Where a cable bundle leaves the hollow axis of a robot joint, it has to be held so that it twists inside the axis and not beyond it. This part holds it.

Datum: midway between two M3 threads, 20 mm apart, in a flat aluminium face. x points square to their line, toward the joint's axis; z points off the face.

- The bundle is 14 to 16 mm thick. At the tie, the centre of a 16 mm bundle passes x = 45, z = 65, and rises at 45° back over the threads.
- A cable tie holds it, with a 1 mm rubber pad beneath.
- The twisting bundle pulls with up to 15 N.
- The place is dry and enclosed, and the part is fitted through an opening with a straight driver.
- 1,200 a year.

One bent strip can reach from the threads to the tie. It is laser-cut from 1.5 mm DC01, bent twice and zinc plated. The first bend, 48°, lifts a 60 mm leg off the face. The second, 87°, turns the last 18 mm to the bundle's 45°.

The strip is 29 mm wide, which leaves 4.5 mm beyond each screw's centre. With 15 N at a 79 mm lever, the section through the two 3.4 mm holes sees 1,185 / 8.3 = 143 N/mm2, while this steel usually yields near 200.

Near the end the strip narrows to a waist 8 mm wide and 5 mm long. The tie lies in it and can't slide along the strip.

CAD program (FreeCAD, mm):

```python
"""Main cable bracket."""

import math
import FreeCAD as App
import Part
from FreeCAD import Vector

Y = Vector(0, 1, 0)


class Sizes:
    """A named group of sizes."""

    def __init__(self, legs, bends, pitch):
        self.legs = legs
        self.bends = bends
        self.pitch = pitch


EDGE = 0.5
CLEARANCE = {2.5: 2.9, 3: 3.4, 4: 4.5, 5: 5.5, 6: 6.6, 8: 9, 10: 11, 14: 15.5, 16: 18}
STRIP_T, STRIP_TAIL, TIE_BACK = 1.5, 5, 6
TIE_WAIST = (5, 8)
MAIN_BRACKET = Sizes(legs=(5, 60, 18), bends=(48, 87), pitch=20)


def pos(x, y, z):
    return App.Placement(Vector(x, y, z), App.Rotation())


def bent(frame, leg, bend, part=1):
    """The frame after a leg and a part of the bend at its end."""
    r = math.copysign(1.5 * STRIP_T, bend)
    turn = App.Placement(Vector(), App.Rotation(Y, -bend * part))
    return frame * pos(leg, 0, r) * turn * pos(0, 0, -r)


def bracket_frames(b):
    """The frames in the middle of the strip at which its legs start: x along the leg, z across the thickness."""
    frames = [pos(0, 0, STRIP_T / 2)]
    for leg, bend in zip(b.legs, b.bends):
        frames.append(bent(frames[-1], leg, bend))
    return frames


b = MAIN_BRACKET

frames, width = bracket_frames(b), b.pitch + 9

# side view of the strip, extruded over its width
edges, starts, ends = [], [], []
for z in (-STRIP_T / 2, STRIP_T / 2):
    start = frames[0].multVec(Vector(-STRIP_TAIL, -width / 2, z))
    starts.append(start)
    for i, (frame, leg) in enumerate(zip(frames, b.legs)):
        end = frame.multVec(Vector(leg, -width / 2, z))
        edges.append(Part.LineSegment(start, end).toShape())
        if i < len(b.bends):
            middle = bent(frame, leg, b.bends[i], 0.5).multVec(Vector(0, -width / 2, z))
            start = frames[i + 1].multVec(Vector(0, -width / 2, z))
            edges.append(Part.Arc(end, middle, start).toShape())
    ends.append(end)
edges += [Part.LineSegment(*starts).toShape(), Part.LineSegment(*ends).toShape()]
profile = Part.Wire(Part.sortEdges(edges)[0])
bracket = Part.Face(profile).extrude(Y * width)

cutters = []
for side in (1, -1):  # waist for the cable tie
    length, depth, height = TIE_WAIST[0], width - TIE_WAIST[1], 2 * STRIP_T
    waist = Part.makeBox(length, depth, height, Vector(-length / 2, -depth / 2, -height / 2))
    place = frames[-1] * pos(b.legs[-1] - TIE_BACK, side * width / 2, 0)
    cutters.append(waist.transformed(place.toMatrix()))
for y in (-b.pitch / 2, b.pitch / 2):
    cutters.append(Part.makeCylinder(CLEARANCE[3] / 2, STRIP_T + EDGE, Vector(0, y, -EDGE)))

result = bracket.cut(cutters).removeSplitter()
Part.show(result)
```
